A bought speed sensor goes on the back of a motor, and it has no bearings, so something must centre and hold its stator. Zero is the motor's rear face, rearward positive.

On the motor, a bearing of 13 mm diameter stands out 1 mm on the axis. Two M1.6 threads lie on a 16.5 mm circle at 45° and 225°; the screw heads are 3 mm across and 1.6 mm high. Live terminals in plastic collars stand at 0° and 180°, from 11.6 mm radius outward.

The stator has a 20 mm spigot from 4 to 9 mm and a 22 mm body behind that. It must turn freely for setting, then lock, and come off again for service.

On one motor in three, two cables are tied round the stator near −30° and must not creep round toward −90°. On the other two they lie at 36° and 56°, under a shrink sleeve. Elsewhere there is room out to 16 mm radius. Loads are only cable pull and 20 g shocks. −30 to 100 °C; 30,000 a year.

The part is a light cup close to live terminals, so I mould it in PPS-GF40, which insulates and keeps its size at 100 °C.

The floor is 1.5 mm thick. Its 13.2 mm hole centres on the bearing, and two 1.8 mm holes take the screws. Their heads end at 3.1 mm, 0.9 mm below the spigot.

The socket is 20.1 mm inside and its rim stands 9 mm above the base, so the stator's 22 mm body rests on its rim and can be turned. The wall is about 1 mm, which keeps the outside at 22.3 mm, just inside the terminals' collars.

That wall is too thin for a thread. A boss 5 mm wide therefore reaches out to 14.3 mm radius at 90°, away from both terminals. An M2 hole through it, 6 mm above the base, gives about 4 mm of thread for a set screw onto the spigot.

A rib 4 mm wide at −60°, also out to 14.3 mm, stops the cables from creeping round. All walls have draft toward the open end.

CAD program (FreeCAD, mm):

```python
"""Tacho adapter. Centres the tachometer on the rear bearing.
z = 71 here is the motor's rear face, the brief's zero; z rises rearward."""

import math
import FreeCAD as App
import Part
from FreeCAD import Vector

DRAFT = 1
SLIM_DRAFT = 0.6
BODY_L = 71
BOND_GAP = 0.1
BEARING_D = 13
NOTCH_ANGLE = -60
PLAY, ROOT_FILLET = 0.2, 0.3  # between the floor's hole and the bearing; inside corner of the socket
TACHO_D = 22
TACHO_SPIGOT_D = 20
ADAPTER_Z, ADAPTER_FLOOR = 80, 1.5
CLAMP_D = 2
CLAMP_Z = 77
CLAMP_ANGLE = 90
CLAMP_BOSS_W = 5
RIB_W, RIB_R = 4, 14.3  # keeps the cables from slipping round under the tie
SCREW_PCD = 16.5
SCREW_ANGLE = 45
SCREW_HOLE = 1.8


def polar(r, angle, z=0):
    return Vector(r * math.cos(math.radians(angle)), r * math.sin(math.radians(angle)), z)


def taper(length, degrees=DRAFT):
    return length * math.tan(math.radians(degrees))


def rib_outline(length, width, z, inset=0):
    """The rounded rectangle of a rib along +x, its outer end at RIB_R."""
    r = 1.2 - inset
    x_min, x_max = RIB_R - length + 1.2, RIB_R - 1.2
    y = width / 2 - 1.2
    centres = [(x_max, y), (x_min, y), (x_min, -y), (x_max, -y)]
    arcs = [Part.makeCircle(r, Vector(cx, cy, z), Vector(0, 0, 1), 90 * i, 90 * (i + 1))
            for i, (cx, cy) in enumerate(centres)]
    edges = []
    for arc, following in zip(arcs, arcs[1:] + arcs[:1]):
        edges.append(arc)
        edges.append(Part.makeLine(arc.valueAt(arc.LastParameter), following.valueAt(following.FirstParameter)))
    return Part.Wire(edges)


def make_rib(length, width, angle):
    """A drafted rib over the full height of the adapter."""
    rib = Part.makeLoft([rib_outline(length, width, BODY_L),
                         rib_outline(length, width, ADAPTER_Z, taper(height))], True, True)
    return rib.rotated(Vector(0, 0, 0), Vector(0, 0, 1), angle)


def level_edges(part, z):
    return [e for e in part.Edges if abs(e.CenterOfMass.z - z) < 0.01 and e.BoundBox.ZLength < 0.01]


tapped = True

top, height = TACHO_D / 2 + 0.05, ADAPTER_Z - BODY_L
socket, pilot, floor = (TACHO_SPIGOT_D + BOND_GAP) / 2, (BEARING_D + PLAY) / 2, BODY_L + ADAPTER_FLOOR

notch_rib = make_rib(RIB_R - socket + 1, RIB_W, NOTCH_ANGLE)
clamp_boss = make_rib(RIB_R / 2, CLAMP_BOSS_W, CLAMP_ANGLE)

# the cone's seam is turned to lie inside the clamp boss
body = Part.makeCone(top + taper(height, SLIM_DRAFT), top, height, Vector(0, 0, BODY_L))
body = body.rotated(Vector(0, 0, 0), Vector(0, 0, 1), CLAMP_ANGLE)
adapter = body.multiFuse([notch_rib, clamp_boss]).removeSplitter()

adapter = adapter.cut(Part.makeCone(socket, socket + taper(ADAPTER_Z - floor, SLIM_DRAFT), ADAPTER_Z - floor,
                                    Vector(0, 0, floor)))
adapter = adapter.cut(Part.makeCone(pilot, pilot + taper(ADAPTER_FLOOR), ADAPTER_FLOOR, Vector(0, 0, BODY_L)))
adapter = adapter.removeSplitter()
adapter = adapter.makeFillet(ROOT_FILLET, [max(level_edges(adapter, floor), key=lambda e: e.Length)])

for angle in (SCREW_ANGLE, SCREW_ANGLE + 180):
    adapter = adapter.cut(Part.makeCylinder(SCREW_HOLE / 2, ADAPTER_FLOOR, polar(SCREW_PCD / 2, angle, BODY_L)))
if tapped:
    adapter = adapter.cut(Part.makeCylinder(CLAMP_D / 2, RIB_R / 2, polar(RIB_R, CLAMP_ANGLE, CLAMP_Z),
                                            polar(-1, CLAMP_ANGLE)))

result = adapter
Part.show(result)
```
